This shaft drives and carries one rear wheel of a sewer crawler, at 39 rpm and up to 4 N m, with knocks of 520 N acting 53 mm from the vehicle's middle plane. Measured outward from that plane, it plugs into a sprocket's 10 mm hexagon bore from 1 to 10.8 mm, carries a 6001 bearing (12 mm bore) from 37.4 to 45.4 with a 12 x 1 circlip on its inner side, and runs in two 17 mm lip seals between 46.5 and 57, the outer one in gritty sewage. The wheel's hub has a 12 mm hexagon bore from 57.5 to 73 and is clamped by a cap on its outer face, held by an M4 screw in the shaft's end; the opposite shaft begins just beyond the middle plane.

Grit under the seal lips decides the material: 420 stainless resists sewage and can be hardened where the lips run. The shaft is turned, its hexagons are milled, and the 17 mm track is hardened and ground.

Diameters grow outward, from the 10 mm hexagon through a 12 mm shank to the track, so the bearing is pressed on from the inner end, stops against the track's shoulder and is kept by the circlip. The inner hexagon starts at 1.5 mm, clear of the opposite shaft, and lets the shaft plug in and out.

Bending is greatest at the bearing's middle: 520 x 11.6 = 6.0 N m on 12 mm gives 36 MPa.

The wheel stops on the track's outer face at 57.5. The outer hexagon ends 0.3 mm short of the hub's face, so the end screw clamps the hub and not the shaft. Both hexagons have their corners turned back to 0.6 mm over the flats.

CAD program (CadQuery, mm):

```python
"""Rear axle."""

import math

import cadquery as cq

PITCH = {2: 0.4, 2.5: 0.45, 3: 0.5, 4: 0.7, 5: 0.8, 8: 1.25}
RUN_OUT = 2  # pitches of drilled hole under a blind thread
LEAD_IN = 0.5
WHEEL_BEARING_BORE, WHEEL_BEARING_WIDTH = 12, 8  # 6001
INNER_RING_PRESS = 0.01
CARTRIDGE_Y = 45
SPIGOT_L = 11
BORE_GROOVE_W = 1.3
BORE_GROOVE_EDGE = 2.1
BEARING_Z = BORE_GROOVE_EDGE + BORE_GROOVE_W - SPIGOT_L
TRACK_D = 17
AXLE_D, AXLE_START = WHEEL_BEARING_BORE, 1.5
BEARING_Y = CARTRIDGE_Y + BEARING_Z
SEAT_Y = 57.5
REAR_HUB_Y = 73
HUB_GRIP = 0.3  # the axle ends short of the hub's face, so that the cap clamps the hub
WHEEL_HEX, SPROCKET_HEX, HEX_PLAY, HEX_CORNER = 12, 10, 0.04, 0.6  # across flats; the corners are turned back to so much over the flats
SLIDING_PLAY, SPROCKET_FLOAT = 0.02, 0.3
CLIP_GROOVE_D = 11.5
CLIP_GROOVE_W = 1.1
AXLE_THREAD = 7
CHAIN_Y = 9.5
SPROCKET_T = 2.6


def tapped(body, d, depth):
    """Blind threads, with the tap drill's run-out."""
    core_d = d - PITCH[d]
    return (
        body.faces(">Z").workplane().hole(core_d, depth + RUN_OUT * PITCH[d])
        .faces(">Z").workplane().hole(d, depth)
    )


def ring_groove(root_d, z, width):
    """A groove round a spigot or shaft."""
    return cq.Workplane("XY", origin=(0, 0, z)).circle(root_d).circle(root_d / 2).extrude(width)


SHANK_R, JOURNAL_R, TRACK_R = (AXLE_D - SLIDING_PLAY) / 2, (AXLE_D + INNER_RING_PRESS) / 2, TRACK_D / 2  # the bearing slides over the shank and is tight on its journal
SHANK_Y, TRACK_Y = CHAIN_Y + SPROCKET_T / 2 + SPROCKET_FLOAT, BEARING_Y + WHEEL_BEARING_WIDTH
REAR_GROOVE_Y = BEARING_Y - CLIP_GROOVE_W
AXLE_INNER_END = [(SPROCKET_HEX / 2 - LEAD_IN, AXLE_START), (SPROCKET_HEX / 2 + HEX_CORNER, AXLE_START + 1.5), (SPROCKET_HEX / 2 + HEX_CORNER, SHANK_Y), (SHANK_R - 0.1, SHANK_Y)]


def axle_outer_end(end):
    """From the seals' lead-in to the end face."""
    corner = WHEEL_HEX / 2 + HEX_CORNER
    return [(TRACK_R, SEAT_Y - 0.9), (TRACK_R - LEAD_IN, SEAT_Y), (corner, SEAT_Y), (corner, end - 1), (corner - 1, end)]


end = REAR_HUB_Y - HUB_GRIP
axle = (
    cq.Workplane("XZ")
    .polyline([(0, AXLE_START), *AXLE_INNER_END, (SHANK_R, SHANK_Y + 0.1), (SHANK_R, REAR_GROOVE_Y), (JOURNAL_R, BEARING_Y), (JOURNAL_R, TRACK_Y), (TRACK_R, TRACK_Y),
               *axle_outer_end(end), (0, end)])
    .close()
    .revolve(360, (0, 0, 0), (0, 1, 0))
    .cut(ring_groove(CLIP_GROOVE_D, REAR_GROOVE_Y, CLIP_GROOVE_W))
)
for across, z0, z1 in ((SPROCKET_HEX, AXLE_START, SHANK_Y), (WHEEL_HEX, SEAT_Y, end)):
    flats = (
        cq.Workplane("XY", origin=(0, 0, z0))
        .circle(across)
        .polygon(6, (across - HEX_PLAY) / math.cos(math.pi / 6))
        .extrude(z1 - z0)
    )
    axle = axle.cut(flats)

result = tapped(axle, 4, AXLE_THREAD)
```
